Two copper plates screen the hot powder tank in our vacuum chamber, and one water circuit has to cool both. Zero is the beam axis at the powder surface, with x to the right, y to the back and z up.

The plates' outer faces are at x = ±200 mm. They reach from y = -220 to 220 and from z = -440 up to the deck. Water comes and goes through the chamber floor, which lies between z = -515 and -555, by two bored-through fittings for 10 mm tube at x = ±205, y = 120. Hose unions take the ends 45 mm below the floor.

The tank slides out between the plates toward the front, so that side must stay open. Powder bins stand 100 mm outside the plates. Expect 4 bar, about 5 l/min and at the very most 6 kW of heat. A leak inside the vacuum would spoil a job that runs for days. Twelve a year.

A joint inside the vacuum is a possible leak, so the whole circuit is one length of pipe, about 2.1 m, with both ends outside the chamber. Soft copper of 10 × 1 mm suits the floor fittings, bends easily and solders to the copper plates.

From each fitting the pipe steps forward to the middle of its plate, climbs the outer face and turns back 60 mm below the powder surface. Its axis is at x = ±205, so it touches the face. About 590 mm lie against each plate for soldering. It crosses from one plate to the other at y = 250, behind the tank, and leaves the way out free.

All eight bends have a radius of 25 mm, so one bending tool does them.

In the 8 mm bore 5 l/min flow at 1.7 m/s (83 cm³/s through 0.50 cm²). Even if all 6 kW went into the water, it would warm by only 17 K (6000/(0.083 × 4186)).

The model, in build123d:

```python
"""Cooling pipe."""

import math
from build123d import *

SIDES = (-1, 1)
CUT = Mode.SUBTRACT
BED_Z = 1420
CHAMBER_Z = (865, 2190)
COLD_X = 200
COLD_Y = 220
PIPE, PIPE_Y, PIPE_END, PIPE_BEND = (10, 8), 120, CHAMBER_Z[0] - BED_Z - 45, 25
PIPE_X, PIPE_WAY = COLD_X + PIPE[0] / 2, [(PIPE_Y, PIPE_END), (PIPE_Y, -470), (0, -470), (0, -60), (COLD_Y + 30, -60)]  # y, z on either side; it crosses behind the tank


def rounded(points, closed):
    """Lines and arcs through (point, corner radius)."""
    corners = []
    for k, (p, r) in enumerate(points):
        if not r:
            corners.append([p])
            continue
        a, b = (points[k - 1][0] - p).normalized(), (points[(k + 1) % len(points)][0] - p).normalized()
        half = math.acos(a.dot(b)) / 2
        corners.append([p + a * (r / math.tan(half)), p + (a + b).normalized() * (r / math.sin(half) - r), p + b * (r / math.tan(half))])
    edges = []
    for k, corner in enumerate(corners):
        if len(corner) == 3:
            edges.append(Edge.make_three_point_arc(*corner))
        if closed or k < len(corners) - 1:
            edges.append(Edge.make_line(corner[-1], corners[(k + 1) % len(corners)][0]))
    return Wire(edges)


def pipe_corners():
    return [Vector(side * PIPE_X, y, z) for side in SIDES for y, z in PIPE_WAY[::-side]]


corners = pipe_corners()

start, *bends, end = corners
path = rounded([(start, 0), *[(corner, PIPE_BEND) for corner in bends], (end, 0)], closed=False)
with BuildPart() as pipe:
    with BuildSketch(Plane(start, z_dir=bends[0] - start)):
        Circle(PIPE[0] / 2)
        Circle(PIPE[1] / 2, mode=CUT)
    sweep(path=path)

result = pipe.part
```
